Four of these hold up a parts washer, with the tub's underside 614 mm above a workshop floor that may be wet and uneven; 80,000 are needed a year. Measured from the leg's outer corner, a right-angled bracket under the tub offers M6 holes 18 and 58 mm along each of its two outer faces, 22 mm below the tub, and a lower shelf with 20 kg on it has one M6 hole per face, 42 mm along and 271 mm above the floor; all these faces lean 2 degrees, so that the stand widens downward. A brimful, loaded washer weighs 155 kg, two legs may have to carry all of it, and the stand must come off with hand tools.

On two legs, 155 kg puts 760 N on each (155 x 9.81 / 2). An angle of 1.2 mm DC01 steel, 76 mm on each side, is enough: beside the four top slots about 120 mm² is left, which gives 6 MPa.

Thin flat sides buckle and dent before they yield, so each has two ribs, 11 mm wide and 1.2 mm high. The ribs end 18 mm below the top screws, and the shelf screws pass between them, so every screw head sits on flat metal.

The screw holes are horizontal slots, 12 mm long at the bracket and 16 mm at the shelf. They take up bending errors when the stand is bolted together.

At the floor both sides turn inward by 14 mm, so the leg does not stand on a sheet edge. The leg is symmetrical about its corner, and one part fits all four places. It is blanked, bent and ribbed in press tools, then powder coated.

CAD program (CadQuery, mm):

```python
"""Leg."""

import cadquery as cq
from math import radians, tan

STOUT = 1.2
M6_HOLE = 6.6
COAT_ROOM = 0.2
LEG_H, LEG_W, LEG_R, FOOT, FOOT_RELIEF, SPLAY = 614, 76, 3, 14, 3, 2
LEAN = tan(radians(SPLAY))
RIB_AT, RIB_Z, RIB_L, RIB_W, RIB_H, RIB_TAPER = (18, 58), 300, 548, 11, 1.2, 65
TOP_SCREW_DROP, TOP_SLOT, SHELF_SLOT, SHELF_SLOT_AT = 22, 12, 16, 39
SHELF_Z = 282
SHELF_SCREW_DROP = 11


def strip(first, last, radius, t):
    """Section of sheet bent at the origin, with its inside radius. The metal lies on the left of first-origin-last."""
    first, corner, last = cq.Vector(*first), cq.Vector(0, 0), cq.Vector(*last)
    a, b, normal = first.normalized(), last.normalized(), cq.Vector(0, 0, 1)
    inner = (a + b) * (t / b.cross(a).z)
    points = [first, corner, last, last + normal.cross(b) * t, inner, first - normal.cross(a) * t, first]
    return (
        cq.Sketch()
        .polygon([p.toTuple() for p in points])
        .vertices(cq.selectors.NearestToPointSelector(corner.toTuple()))
        .fillet(radius + t)
        .reset()
        .vertices(cq.selectors.NearestToPointSelector(inner.toTuple()))
        .fillet(radius)
        .reset()
    )


def spot(side, along, z):
    """A place on one of the two outer faces of a leaning angle, measured from its corner."""
    return (
        cq.Location((z * LEAN, z * LEAN, z))
        * cq.Location((0, 0, 0), (0, 0, 1), -90 * side)
        * cq.Location((-along if side else along, 0, 0))
        * cq.Location((0, 0, 0), (1, 0, 0), 90 - SPLAY)
    )


TOP_SCREWS = [spot(side, along, LEG_H - TOP_SCREW_DROP) for side in (0, 1) for along in RIB_AT]
LEG_SLOTS = [(at, TOP_SLOT) for at in TOP_SCREWS] + [
    (spot(side, SHELF_SLOT_AT, SHELF_Z - SHELF_SCREW_DROP), SHELF_SLOT) for side in (0, 1)
]
RIBS = [
    spot(side, along, RIB_Z) * cq.Location((0, 0, 0), (0, 0, 1), 90 + (SPLAY if side else -SPLAY))
    for side in (0, 1)
    for along in RIB_AT
]


def leaning_angle(width, height, t, flange, relief):
    """An angle that leans with the stand, up from its two mitred flanges at z = 0."""
    across = cq.Plane(origin=(0, 0, 0), xDir=(1, 0, -LEAN), normal=(LEAN, LEAN, 1))
    gap = LEG_R + 2 * t
    first, last = (across.toLocalCoords(cq.Vector(*p)).toTuple()[:2] for p in ((0, width, 0), (width, 0, 0)))
    end = width + relief * LEAN
    mitre = (
        cq.Workplane("XY")
        .polyline([(gap, -1), (end, -1), (end, flange), (flange + t, flange), (gap, gap - t)])
        .close()
        .extrude(relief)
    )
    flap = (
        cq.Workplane("YZ")
        .placeSketch(strip((height * LEAN, height), (flange, 0), t, t))
        .extrude(end, both=True)
        .intersect(mitre)
    )
    room = cq.Workplane("XY", origin=(0, 0, relief)).box(
        4 * width, 4 * width, height - relief, centered=(True, True, False)
    )
    return (
        cq.Workplane(across)
        .placeSketch(strip(first, last, LEG_R, t))
        .extrude(2 * height, both=True)
        .intersect(room)
        .union(flap)
        .union(flap.mirror(cq.Vector(1, -1, 0)))
    )


def slotted_leg():
    leg = leaning_angle(LEG_W, LEG_H - COAT_ROOM, STOUT, FOOT, FOOT_RELIEF)
    for at, length in LEG_SLOTS:
        leg = leg.cut(cq.Workplane(cq.Plane(at)).slot2D(length, M6_HOLE).extrude(2 * STOUT, both=True))
    return leg


def rib(at):
    return cq.Workplane(cq.Plane(at)).slot2D(RIB_L, RIB_W).extrude(RIB_H, taper=RIB_TAPER)


leg = slotted_leg()
for at in RIBS:
    leg = leg.union(rib(at))
for at in RIBS:
    leg = leg.cut(rib(at * cq.Location((0, 0, -STOUT))))

result = leg
```
